In this hand the motor turns the fingers, and your part passes their motion to the thumb. It connects a journal on the fingers' cross rod to a pin in the thumb's tail, 44.16 mm apart; both axes are parallel.

Set the datum across the hand at the near shoulder of the rod's journal. The journal is 5.46 mm in diameter and free from 0 to 3.3 mm. The thumb's pin is 3.96 mm and free from −4.9 to −1.6 mm. So the two ends lie in different planes.

With the thumb alone blocked and the motor at its limit, the part is pushed endwise with 820 N. It swings through up to 55 degrees, greased, on hardened journals. When the hand is open, its centre line passes 10.6 mm from the axis of a 10.6 mm spacer; the thumb's 9 mm post stands 12.5 mm from the pin. 1,000 a year, please.

A push of 820 N between two planes 4.9 mm apart will bend whatever joins them, so the shape of the offset decides. I spread it over most of the length: a crank of only 11 degrees, from 7.5 to 34 mm. The 3 mm plate then strays no more than about 1.2 mm from the straight line between the eyes. At the 5.9 mm wide neck this gives about 110 MPa of bending and 46 of compression. A short crank beside one eye would leave the plate over 3 mm off the line and triple the bending.

It is laser-cut from C45 and cranked on the brake with 6 mm inner radii. Both eyes are drilled and reamed afterwards in one jig, since bending would shift holes made earlier.

The eyes are 8.4 mm across with a 5.5 mm bore, and 7.6 mm with a 4 mm bore. The pin's eye, less its lead-in, bears about 76 MPa. At 3 mm thick, each end has 0.3 mm of side play. The edge clears the spacer by about 1.3 mm.

The model, in FreeCAD:

```python
"""Thumb link. The origin lies on the cross rod's axis, at the near face of the link's eye: z = 0 is 0.1 mm on the brief's datum."""

import FreeCAD as App
import Part
from FreeCAD import Vector
from math import asin, atan2, cos, degrees, hypot, radians, sin, tan


class Eye:  # a round end that an outline wraps
    def __init__(self, centre, r):
        self.centre = centre
        self.r = r


def polar(r, angle, about=(0, 0)):
    return about[0] + r * cos(radians(angle)), about[1] + r * sin(radians(angle))


def bearing(a, b):
    return degrees(atan2(b[1] - a[1], b[0] - a[0]))


def distance(a, b):
    return hypot(b[0] - a[0], b[1] - a[1])


FLOAT = 0.1  # end play between machined faces
LEAD_IN = 0.3  # chamfer at the mouth of a seat
KNUCKLE = (12, 52.8)
THUMB = (-39.3, 53.4)
ROD_R, ROD_ANGLE = 12, 120
ROD = polar(ROD_R, ROD_ANGLE)  # cross rod, from the knuckle
TAIL = polar(12.5, 300)  # link pin, from the thumb pivot
ROD_AT = (KNUCKLE[0] + ROD[0], KNUCKLE[1] + ROD[1])
TAIL_AT = (THUMB[0] + TAIL[0], THUMB[1] + TAIL[1])
LINK_LENGTH = distance(ROD_AT, TAIL_AT)
MIDDLE_X = -1.5
INDEX_PITCH = 13
INDEX_X = MIDDLE_X + INDEX_PITCH
THUMB_X = (MIDDLE_X + INDEX_X) / 2
CORE_T = 3
LINK_T = 3
LINK_X, LINK_TAIL_X = 5.2, THUMB_X - CORE_T / 2 - 2 * FLOAT - LINK_T  # the link's eyes, on the cross rod and on the thumb
LINK_BORE = 5.5
LINK_EYES, LINK_NECK = (4.2, 3.8), 2.9  # the eyes swing, greased, on hardened and ground journals
CRANK_AT, CRANK_ANGLE, CRANK_R = 7.5, 11, 6  # the link's set toward the thumb's near side
PIN_D = 4


def tangent_arc(start, end, way):
    """An arc that leaves its start on the bearing way."""
    chord = bearing(start, end)
    turn = (chord - way + 180) % 360 - 180
    centre = ((start[0] + end[0]) / 2, (start[1] + end[1]) / 2)
    middle = polar(distance(start, end) / 2 * tan(radians(turn) / 2), chord - 90, centre)
    return Part.Arc(Vector(*start, 0), Vector(*middle, 0), Vector(*end, 0)).toShape()


def outline(nodes):
    """A face, anticlockwise through corners (x, y), rounded corners (x, y, r) and eyes."""
    rounds = [n if isinstance(n, Eye) else Eye(n[:2], 0) for n in nodes]
    sides = []
    for a, b in zip(rounds, rounds[1:] + rounds[:1]):
        way = bearing(a.centre, b.centre) + degrees(asin((a.r - b.r) / distance(a.centre, b.centre)))
        sides.append([polar(a.r, way - 90, a.centre), polar(b.r, way - 90, b.centre), way])
    corners = list(zip(nodes, sides[-1:] + sides[:-1], sides))
    for node, before, after in corners:
        if not isinstance(node, Eye) and len(node) == 3:
            back = node[2] * abs(tan(radians(after[2] - before[2]) / 2))
            before[1], after[0] = polar(-back, before[2], node), polar(back, after[2], node)
    edges = []
    for node, before, after in corners:
        if isinstance(node, Eye) or len(node) == 3:
            edges.append(tangent_arc(before[1], after[0], before[2]))
        edges.append(Part.LineSegment(Vector(*after[0], 0), Vector(*after[1], 0)).toShape())
    face = Part.Face(Part.Wire(edges))
    if face.normalAt(0, 0).z < 0:
        face.reverse()
    return face


def seats(piece, places, d, z):
    """Reamed holes through the piece, with a lead-in at its lower face z."""
    mouth_r = d / 2 + LEAD_IN
    for p in places:
        at = Vector(*p, z)
        piece = piece.cut(Part.makeCylinder(d / 2, 2 * LINK_T, at))
        piece = piece.cut(Part.makeCone(mouth_r, 0, mouth_r, at))
    return piece


def joggle_web(rise, angle, bend_r, thick):
    """The straight length between the two bends of a joggle."""
    return (rise - (2 * bend_r + thick) * (1 - cos(radians(angle)))) / sin(radians(angle))


def joggle_run(rise, angle, bend_r, thick):
    return (2 * bend_r + thick) * sin(radians(angle)) + joggle_web(rise, angle, bend_r, thick) * cos(radians(angle))


CRANK = (LINK_X - LINK_TAIL_X, CRANK_ANGLE, CRANK_R, LINK_T)


def link_face(length=LINK_LENGTH):
    neck = length - 8
    return outline([Eye((0, 0), LINK_EYES[0]), (neck, -LINK_NECK, 10), Eye((length, 0), LINK_EYES[1]), (neck, LINK_NECK, 10)])


def link_side():
    """The link seen on edge, from the eye on the cross rod down to the eye on the thumb."""
    rise, inner, outer, half = CRANK[0], CRANK_R, CRANK_R + LINK_T, tan(radians(CRANK_ANGLE) / 2)
    start, end = CRANK_AT, CRANK_AT + joggle_run(*CRANK)
    return outline([(-5, 0), (start + inner * half, 0, inner), (end - outer * half, -rise, outer), (LINK_LENGTH + 5, -rise), (LINK_LENGTH + 5, LINK_T - rise),
                    (end - inner * half, LINK_T - rise, inner), (start + outer * half, LINK_T, outer), (-5, LINK_T)])


side = link_side()
side.rotate(Vector(0, 0, 0), Vector(1, 0, 0), 90)
side.translate(Vector(0, 2 * LINK_EYES[0], 0))
face = link_face()
face.translate(Vector(0, 0, -2 * CRANK[0]))

link = side.extrude(Vector(0, -4 * LINK_EYES[0], 0))
link = link.common(face.extrude(Vector(0, 0, 4 * CRANK[0])))
link = seats(link, [(0, 0)], LINK_BORE, 0)
link = seats(link, [(LINK_LENGTH, 0)], PIN_D, -CRANK[0])

result = link
Part.show(result)
```
